All lines enter the arm's base through one removable plate at its rear. Heights are from the foot, widths from the centre line.

The base offers a flat face at least 123 mm wide between heights 5 and 182. Its opening runs 48.5 mm to each side and from 22.5 to 168.5 high, with foam round it. Eight M4 threads stand at ±56 and 0 across, and 15, 95.5 and 176 high, none in the middle.

The plate must carry, back body then M3 pattern:
- signal connector, 70 × 22, 84 × 24 mm;
- power connector, 28 × 44, 36 × 58 mm;
- battery lid, 19 × 54, 31 × 52 mm;
- two M12 sockets, two M10 air unions, one M5 earth stud.

Flanges overhang the bodies by up to 12 mm. Plugs are pulled by hand, often with wet gloves after cleaning. Earth must reach bare metal. We build 800 arms a year.

Stainless 304, 3 mm thick, is laser-cut, tapped in a jig and painted with the earth point masked. It doesn't rust where the paint is left off, and 3 mm of steel gives each M3 screw six turns of thread. Twelve tapped holes therefore hold the three large units without nuts behind.

The plate measures 122 by 171 mm and covers the opening by 12 mm or more on every side, with the eight M4 holes in that border. Laser-cutting leaves its outer front edge sharp, and a wet glove that slips off a plug can run along it. That edge is therefore broken by 0.4 mm all round before the plate is painted.

The power connector and the battery lid stand side by side at the bottom, and the wide signal connector lies above them. The sockets and air unions form a row at 156 mm, with the earth stud just below its end. Windows are 0.5 to 1.5 mm larger than the bodies on each side, so the M3 screws place each unit and its flange hides the gap.

The part in CadQuery (millimetres):

```python
"""Connector plate."""

import cadquery as cq

EDGE_BREAK = 0.4  # on the cut edges that a hand meets
CLEAR = {2: 2.4, 2.5: 2.9, 3: 3.4, 4: 4.5, 5: 5.5, 6: 6.6, 10: 11, 12: 13.5}


def corners(dx, dy, at=(0, 0)):
    return [(at[0] + sx * dx, at[1] + sy * dy) for sx, sy in ((-1, -1), (1, -1), (1, 1), (-1, 1))]


def rect(x0, x1, y0, y1, r):
    """A rounded rectangle, as thick as the panel."""
    return (
        cq.Workplane("XY")
        .center((x0 + x1) / 2, (y0 + y1) / 2)
        .rect(x1 - x0, y1 - y0)
        .extrude(PANEL_THICK)
        .edges("|Z")
        .fillet(r)
    )


PANEL_THICK = 3
PANEL_SCREWS = [(y, z) for y in (-56, 0, 56) for z in (15, 95.5, 176) if y or z != 95.5]

BATTERY_AT, POWER_AT, SIGNAL_AT, EARTH_AT = (22.5, 57), (-28, 54), (-7, 118), (43, 139)
USER_INLETS, AIR_INLETS = [(7, 156), (-17, 156)], [(30, 156), (-40, 156)]
PANEL_TAPS = corners(15.5, 26, BATTERY_AT) + corners(18, 29, POWER_AT) + corners(42, 12, SIGNAL_AT)


def about(at, dx, dy, r):
    return rect(at[0] - dx, at[0] + dx, at[1] - dy, at[1] + dy, r)


windows = [about(BATTERY_AT, 11, 27.5, 2), about(POWER_AT, 14.5, 22.5, 2), about(SIGNAL_AT, 35.5, 11.5, 2)]
holes = [(PANEL_SCREWS, CLEAR[4]), (USER_INLETS, 12.4), (AIR_INLETS, 10.4), ([EARTH_AT], CLEAR[5]), (PANEL_TAPS, 3)]

# outer front edge, broken before painting
plate = rect(-61, 61, 10, 181, 6).faces(">Z").edges().chamfer(EDGE_BREAK)

for window in windows:
    plate = plate.cut(window)
for points, d in holes:
    plate = plate.cut(cq.Workplane("XY").pushPoints(points).circle(d / 2).extrude(PANEL_THICK))

result = plate
```
